We need the base that feeds air to four stations in a row and carries them on a machine; 10,000 a year. Take the centre of its top face as datum, X along, Y to the back.

- Stations: centres at X ±14.5 and ±43.5. Each valve or plate seals with a 16 x 1.25 mm O-ring, gripped in an 18.2 mm recess round the station centre. Two M3 screws at (-11, -14.5) and (11, 14.5) from that centre reach up to 7.5 mm deep.
- Valves cover X ±57.5.
- Machine: two M4 bolts from above, 126 mm apart.
- Ends: a G3/8 port in each. The right takes a plug with a 22 mm collar and 11 mm of thread. The left takes an elbow whose 21 mm bodies must turn above the machine plate.

Proof pressure is 0.9 MPa, which lifts each station with 234 N. Indoors, dry air. Keep it under 400 g.

The mass limit points to aluminium: about 124 cm³ of 6063 weighs 334 g. I saw the bar from extruded flat, mill the ends and top, drill, tap and anodise it, so it needs no casting tool.

The section is 40 x 28 mm. With the ports at mid-height, the plug's 22 mm collar has 3 mm of face above and below, and the elbow's 21 mm bodies clear the machine plate by 3.5 mm. At 136 mm long, 2.75 mm stays outside each bolt hole.

The gallery is 15.25 mm, the G3/8 tap drill size, so one drill makes both. It lies at Y -4.5, which leaves 2.9 mm between port and bolt hole. The 8 mm feed holes stand at Y -3. They reach 7 mm from the station centre and stay inside the O-ring; directly over the gallery they would run under it.

The M3 holes are tapped 10 mm deep. The left front one leaves only 0.9 mm to the port, the thinnest wall.

The model, in CadQuery:

```python
"""Bar. The origin is the centre of its underside, 28 mm below the brief's datum."""

import cadquery as cq

BAR_L, BAR_W, BAR_H = 136, 40, 28
PITCH = 29
STATIONS = [(i - 1.5) * PITCH for i in range(4)]
GALLERY_Y, GALLERY_Z = -4.5, BAR_H / 2
GALLERY_D, FEED_D, FEED_Y = 15.25, 8, -3  # the gallery has the ports' tap drill size
PORT_D = 16.66
PORT_DEPTH = 17
BOLT_D, BOLTS = 4.5, [(-63, 9), (63, 9)]  # M4 clearance, ISO 273
SCREW_X, SCREW_Y = 11, 14.5
MOUNT_SCREWS = [(-SCREW_X, -SCREW_Y), (SCREW_X, SCREW_Y)]
M3_DRILL = 2.5
M3_DEPTH = 10
M3_DRILL_DEPTH = 11
BREAK = 0.2  # chamfer at the mouths of the tapped holes

bar = cq.Workplane("XY").box(BAR_L, BAR_W, BAR_H, centered=(True, True, False))

bar = bar.faces(">X").workplane(origin=(0, GALLERY_Y, GALLERY_Z)).hole(GALLERY_D)
for end in ("<X", ">X"):
    bar = (
        bar.faces(end)
        .workplane(origin=(0, GALLERY_Y, GALLERY_Z))
        .cskHole(PORT_D, PORT_D + 2 * BREAK, 90, PORT_DEPTH)
    )

feeds = [(x, FEED_Y) for x in STATIONS]
screws = [(x + dx, dy) for x in STATIONS for dx, dy in MOUNT_SCREWS]
bar = (
    bar.faces(">Z").workplane(origin=(0, 0, 0))
    .pushPoints(feeds).hole(FEED_D, BAR_H - GALLERY_Z)
    .faces(">Z").workplane(origin=(0, 0, 0))
    .pushPoints(screws).hole(M3_DRILL, M3_DRILL_DEPTH)
    .faces(">Z").workplane(origin=(0, 0, 0))
    .pushPoints(screws).cskHole(3, 3 + 2 * BREAK, 90, M3_DEPTH)
    .faces(">Z").workplane(origin=(0, 0, 0))
    .pushPoints(BOLTS).hole(BOLT_D)
)

result = bar
```
